Three single-core power cables rise through a panel's floor and must be held just above it. Take the middle cable's axis at floor level as datum, with x to the right and y to the rear.

- Cables: 30 mm outside diameter, at y = −210, 0 and 210.
- Each is clamped 130 mm above the floor by a bought aluminium saddle, 80 mm wide, with 6.3 mm tapping screws 30 mm either side of the cable.
- Rubber cones seal the floor round each cable. Their rims have a radius of 47 mm, and they are 32 mm high.
- The floor is 2 mm sheet, with pilot holes for 6.3 mm tapping screws at x = 75, y = −210 and 210.
- A 50 kA peak pushes neighbouring cables apart with 2380 N per metre; the next support is 410 mm above the clamps.
- No steel may form a ring round a single cable.
- The bracket goes in from the front, with the cables standing.
- Room: x up to 120, y within ±340.
- 1800 a year.

The clamping face has to touch the cables, 15 mm from their axes, but at floor level the rubber cones take up 47 mm. So the sheet is cranked. It stands 57 mm from the axes up to a height of about 60 mm, leans in above the cones, and runs upright again past the clamps.

One bracket, 520 mm long, holds all three cables. In a short circuit each clamp takes about 2380 × 0.41/2 = 490 N from the length above it, along the bracket. The forces on the three cables balance one another, so they meet in the sheet and hardly load the floor screws.

The bracket passes each cable on one side only, and the saddle that closes the loop is aluminium, so no steel ring forms.

The foot points away from the cables, where a screwdriver reaches its two 7 mm holes from above. The saddle holes are 5 mm, for screws that cut their own thread.

Laser cutting and three bends make it from 2 mm galvanised sheet, which needs no further coating indoors.

CAD program (build123d, mm):

```python
"""Cable bracket."""

from build123d import *

T = 2  # sheet; every bend has an inside radius of one thickness
FLOOR_Z = 40
SCREW_HOLE = 7
SCREW_PILOT = 5
PITCH = 210
POLES = (-PITCH, 0, PITCH)
CABLE_D = 30
CLEAT_Z = 170
X, Y, Z = Vector(1, 0, 0), Vector(0, 1, 0), Vector(0, 0, 1)
DOWN = (Align.CENTER, Align.CENTER, Align.MAX)
CUT = Mode.SUBTRACT


def at(x, y, z, way=Z, along=None):
    """A place whose z axis points one way and whose x axis lies along another."""
    return Location(Plane((x, y, z), x_dir=along or (Y if abs(way.X) > 0.9 else X), z_dir=way))


def holes(places, d, depth=3 * T, datum=(0, 0, 0)):
    """Holes that run back from each place; datum is where the piece's origin lies among them."""
    with Locations(*[Pos(-Vector(datum)) * place for place in places]):
        Cylinder(d / 2, depth, align=DOWN, mode=CUT)


def outline(*corners):
    """A sketch through corners (x, y), or (x, y, radius) where they are rounded."""
    with BuildSketch(mode=Mode.PRIVATE) as shape:
        Polygon(*[corner[:2] for corner in corners], align=None)
        for x, y, *radius in corners:
            if radius:
                fillet(shape.vertices().sort_by_distance((x, y, 0))[0], radius[0])
    return shape.sketch


def prism(sketch, length, plane=Plane.XY, mode=Mode.ADD):
    extrude(plane * sketch, length, dir=plane.z_dir, mode=mode)


def folded(points, t, length, plane=Plane.XY, radius=None):
    """A folded section along its middle line, drawn out along the plane's normal."""
    line = [Vector(*point) for point in points]
    ways = [(b - a).normalized() for a, b in zip(line, line[1:])]
    sides = {1: [], -1: []}
    for point, before, after in zip(line, [ways[0], *ways], [*ways, ways[-1]]):
        mitre, turn = Z.cross(before + after) / (1 + before.dot(after)), before.cross(after).Z
        for side, corners in sides.items():
            corner = point + mitre * side * t / 2
            corners.append((corner.X, corner.Y, (radius or t) + t * (turn * side < 0))[: 3 if abs(turn) > 1e-6 else 2])
    prism(outline(*sides[-1], *sides[1][::-1]), length, plane)


BRACKET_FOOT = 75
SADDLE_SCREW = 30

web, cleat, length = CABLE_D / 2 + T / 2, CLEAT_Z - FLOOR_Z, 2 * PITCH + 100
with BuildPart() as bracket:
    folded([(BRACKET_FOOT + 13, T / 2), (BRACKET_FOOT - 17, T / 2), (BRACKET_FOOT - 17, 60), (web, 100), (web, cleat + 25)], T, length, Plane.XZ.offset(-length / 2))
    holes([Pos(BRACKET_FOOT, y, T) for y in (-PITCH, PITCH)], SCREW_HOLE)
    holes([at(CABLE_D / 2, y + side * SADDLE_SCREW, cleat, -X) for y in POLES for side in (-1, 1)], SCREW_PILOT)

result = bracket.part
```
